Two rotor arms of a drone meet inside its pod, and one part must hold both. Take the point where their axes cross as the datum: each arm is a 25 mm carbon tube that starts 9 mm out and runs 27.5° forward of the span line, with 20 N of rotor thrust 355 mm along it and 165 mm ahead of the datum. A 3 mm plywood shelf lies 17.5 mm above the axes, and a plywood cross frame, 20 to 23 mm behind the datum, has a slot 26.4 mm wide from 5.1 mm below the axes to 7.1 mm above. The belly leaves 26 mm below the axes in the middle but only 16 mm at 44 mm to either side, motor and servo leads enter both tubes from above, and the arms must come out for repair without turning in use. One goes into each of 150 aircraft a year.

Each arm brings 6.2 N m to its clamp (20 N × 309 mm), and both together try to pitch the block up in front. I mill it from 6061-T6 in one piece, so the angle between the arms is fixed by machining, and anodise it against the carbon.

Each arm is held over 37 mm. The wall is 2 mm round the bore and 5 mm on top, where M3 threads take the shelf's screws. A 1.5 mm slit with an M3 pinch screw closes the bore, and an M3 bolt through the tube stops it from turning or sliding out.

A tail 26 mm wide and 12 mm high reaches into the cross frame. It takes the pitching moment with roughly 150 N, about 2 MPa on the plywood. A 20 mm hole through the middle lets the leads into both tubes.

The part in CadQuery (millimetres):

```python
"""Arm block."""

import math
import cadquery as cq

PLY = 3
CENTRE_FRAME = 252
ARM_APEX = 232
ARM_ANGLE = 27.5
ARM_D = 25
ARM_FROM = 9
BLOCK_LONG, BLOCK_HALF, BLOCK_TOP, BLOCK_FLAT, BLOCK_BEND, BLOCK_WINDOW = 46, 14.5, 17.5, 6, 20, 20
BLOCK_SCREWS, CROSS_BOLT, PINCH, LUG_FROM, LUG_OUT, LUG_Z, SLIT, SLIT_SAW = (15, 39), 24, (37, 18), 28, 22.5, (-5, 7), 1.5, (34, 31.5, 40)
BLOCK_TAIL = 26
M3_CLEAR = 3.4


def tan(angle):
    return math.tan(math.radians(angle))


def sin(angle):
    return math.sin(math.radians(angle))


def cos(angle):
    return math.cos(math.radians(angle))


ARM_WAY = cq.Vector(cos(ARM_ANGLE), sin(ARM_ANGLE), 0)
ARM_ACROSS = cq.Vector(-sin(ARM_ANGLE), cos(ARM_ANGLE), 0)


def on_block(along, ahead=0.0):
    """A point of the arm block, whose origin is where the arms' axes meet."""
    point = ARM_WAY * along + ARM_ACROSS * ahead
    return point.x, point.y


def arm_plane(z=0.0):
    """A level workplane with x along the right arm and y ahead of it."""
    return cq.Workplane(cq.Plane(origin=(0, 0, z), xDir=ARM_WAY, normal=(0, 0, 1)))


def block_axis():
    end_x, end_y = on_block(BLOCK_LONG)
    bend_x, bend_y = on_block(BLOCK_BEND * tan(ARM_ANGLE))
    return (
        cq.Workplane("XY")
        .moveTo(end_x, end_y)
        .lineTo(bend_x, bend_y)
        .threePointArc((0, BLOCK_BEND / cos(ARM_ANGLE) - BLOCK_BEND), (-bend_x, bend_y))
        .lineTo(-end_x, end_y)
    )


def upright(point):
    """Selects the lugs' upright edge at a point."""
    return cq.selectors.NearestToPointSelector((*point, sum(LUG_Z) / 2))


def block_lugs():
    """The lugs of both clamps and the tail. The tail reaches into the centre frame and takes the arms' pitching moment."""
    half, end = BLOCK_TAIL / 2, ARM_APEX - CENTRE_FRAME - PLY
    height = LUG_Z[1] - LUG_Z[0]
    corner = (half, half * tan(ARM_ANGLE) - BLOCK_HALF / cos(ARM_ANGLE))
    tail = (
        cq.Workplane("XY", origin=(0, 0, LUG_Z[0]))
        .polyline([
            on_block(16, -BLOCK_HALF), corner, (half, end + 1), (half - 1, end),
            (0, end), (0, -BLOCK_FLAT), on_block(16, -BLOCK_FLAT),
        ])
        .close()
        .extrude(height)
        .edges(upright(corner))
        .fillet(5.5)
    )
    clamp = (
        arm_plane(LUG_Z[0])
        .polyline([
            (LUG_FROM - 6, BLOCK_HALF), (LUG_FROM, BLOCK_HALF), (LUG_FROM + 4, LUG_OUT), (BLOCK_LONG - 1, LUG_OUT),
            (BLOCK_LONG, LUG_OUT - 1), (BLOCK_LONG, BLOCK_FLAT), (LUG_FROM - 6, BLOCK_FLAT),
        ])
        .close()
        .extrude(height)
        .edges(upright(on_block(LUG_FROM, BLOCK_HALF)) + upright(on_block(LUG_FROM + 4, LUG_OUT)))
        .fillet(5.5)
    )
    return tail, clamp


top_flat = BLOCK_TOP - BLOCK_HALF + BLOCK_FLAT
half = [(BLOCK_FLAT, -BLOCK_HALF), (BLOCK_HALF, -BLOCK_FLAT), (BLOCK_HALF, top_flat), (BLOCK_FLAT, BLOCK_TOP)]
saw_along, saw_out, saw_d = SLIT_SAW

block = (
    cq.Workplane(cq.Plane(origin=(*on_block(BLOCK_LONG), 0), xDir=ARM_ACROSS, normal=ARM_WAY))
    .polyline(half + [(-a, b) for a, b in half[::-1]])
    .close()
    .sweep(block_axis())
)
for lug in block_lugs():
    block = block.union(lug).union(lug.mirror("YZ"))
block = block.cut(cq.Workplane("XY").circle(BLOCK_WINDOW / 2).extrude(30, both=True))

bore_end = ARM_FROM - 1
bore = (
    arm_plane()
    .polyline([
        (bore_end - (ARM_D / 2 - 0.25) / tan(59), 0),  # the drill's point
        (bore_end, ARM_D / 2 - 0.25),
        (bore_end, ARM_D / 2),
        (BLOCK_LONG - 0.5, ARM_D / 2),
        (BLOCK_LONG + 0.5, ARM_D / 2 + 1),
        (BLOCK_LONG + 0.5, 0),
    ])
    .close()
    .revolve(360, (0, 0), (1, 0))
)
slit = arm_plane(-SLIT / 2).center(saw_along + 10, saw_out).slot2D(20 + saw_d, saw_d).extrude(SLIT)
screws = arm_plane().pushPoints([(u, 0) for u in (*BLOCK_SCREWS, CROSS_BOLT)]).circle(1.5).extrude(30)
pinch = arm_plane().center(*PINCH).circle(1.5).extrude(8)
clearance = arm_plane().pushPoints([(CROSS_BOLT, 0), PINCH]).circle(M3_CLEAR / 2).extrude(-20)

for tool in (bore, slit, screws, pinch, clearance):
    block = block.cut(tool).cut(tool.mirror("YZ"))

result = block
```
